- Carries a truck's controllers as one pre-wired panel and takes up their heat: about 300 W, 5 % of 6 kW.
- Datum: truck centre line (x) and floor (z).
- Behind it stands a 10 mm steel wall with M8 threads at x ±464, z 560 and 860.
- Room: x ±488, z 270 to 975.
- Four M5 points, 180 x 136 mm, round (±350, 865); 170 x 136 mm round (10, 865).
- M5 pairs, one above the other: 136 mm apart at x -170 and 175, z 865; 96 mm at x -438, -362, -300 and -170, z 680; 86 mm at x -370, -272 and -200, z 540.
- Six M4 points for a circuit board: x 76, 170 and 264, z 606 and 714.
- M5 screws reach 6 mm past the units' feet.
- 60 needed a year.

Heat decides the material. Aluminium 5052 conducts more than twice as well as mild steel, and at 956 x 480 x 8 mm the plate weighs 9.8 kg where steel would weigh 29 kg. That matters when the wired panel is lowered in as a unit. It stays bare, since paint would lie between the controllers and the metal.

Eight millimetres gives the M5 screws their full 6 mm of thread, so units mount from the front without nuts behind. The back stays flat against the steel wall, which takes heat as well.

The outline leaves 10 mm to each side of the bay, and R8 corners spare the looms. Four 9 mm holes take the M8 bolts into the wall. The blank is laser-cut, then drilled and tapped with 30 holes for the units and six for the board.

The model, in CadQuery:

```python
"""Controller plate."""

import math
import cadquery as cq

SIDES = (-1, 1)
CLEAR = {3: 3.4, 4: 4.5, 5: 5.5, 6: 6.6, 8: 9, 10: 11, 12: 13.5, 16: 17.5, 20: 22}
BAY_WALL_Y = (250, 260)
PLATE_Y, PLATE_X, PLATE_Z = (242, BAY_WALL_Y[0]), 478, (470, 950)
PLATE_BOLTS = [(s * 464, z) for s in SIDES for z in (560, 860)]
UNITS = {  # x, z on the controller plate; width, height, depth
    "Traction controller": (-350, 865, 200, 150, 60), "Pump controller": (350, 865, 200, 150, 60), "Steering controller": (-170, 865, 130, 150, 50),
    "Vehicle computer": (10, 865, 190, 150, 55), "Radio": (175, 865, 90, 150, 35), "Contactor": (-362, 680, 70, 110, 70), "Main fuse": (-300, 680, 40, 110, 35),
    "Converter": (-170, 680, 150, 110, 45), "Safety controller": (-370, 540, 130, 100, 70), "Branch fuses": (-272, 540, 56, 100, 35), "Horn": (-200, 540, 80, 100, 45),
}
SECOND_CONTACTOR = -76  # from the first
BOARD_AT = (170, 660)
BOARD_HOLES = [(94 * k, 54 * s) for k in (-1, 0, 1) for s in SIDES]
BOARD_POSTS = [(BOARD_AT[0] + x, BOARD_AT[1] + y) for x, y in BOARD_HOLES]


def mid(span):
    return (span[0] + span[1]) / 2


def size(span):
    return span[1] - span[0]


def grid(width, height, at=(0, 0)):
    return [(at[0] + i * width / 2, at[1] + j * height / 2) for i in SIDES for j in SIDES]


def ring(diameter, count, start=0, at=(0, 0)):
    turns = [math.radians(start + 360 * k / count) for k in range(count)]
    return [(at[0] + diameter / 2 * math.cos(a), at[1] + diameter / 2 * math.sin(a)) for a in turns]


def unit_ears(width, height, at=(0, 0)):
    return grid(width - 20, height - 14, at) if width > 160 else ring(height - 14, 2, 90, at)


UNIT_COPIES = [*[(name, 0) for name in UNITS], ("Contactor", SECOND_CONTACTOR)]
UNIT_HOLES = [p for name, across in UNIT_COPIES for x, z, width, height, _ in [UNITS[name]] for p in unit_ears(width, height, (x + across, z))]

plate = (
    cq.Workplane("XY")
    .box(2 * PLATE_X, size(PLATE_Y), size(PLATE_Z))
    .translate((0, 0, mid(PLATE_Z)))
    .edges("|Y")
    .fillet(8)
)
plate = (
    plate.copyWorkplane(cq.Workplane("XZ", origin=(0, -size(PLATE_Y) / 2, 0)))
    .pushPoints(PLATE_BOLTS)
    .hole(CLEAR[8])
    .pushPoints(UNIT_HOLES)
    .hole(5)
    .pushPoints(BOARD_POSTS)
    .hole(4)
)

result = plate
```
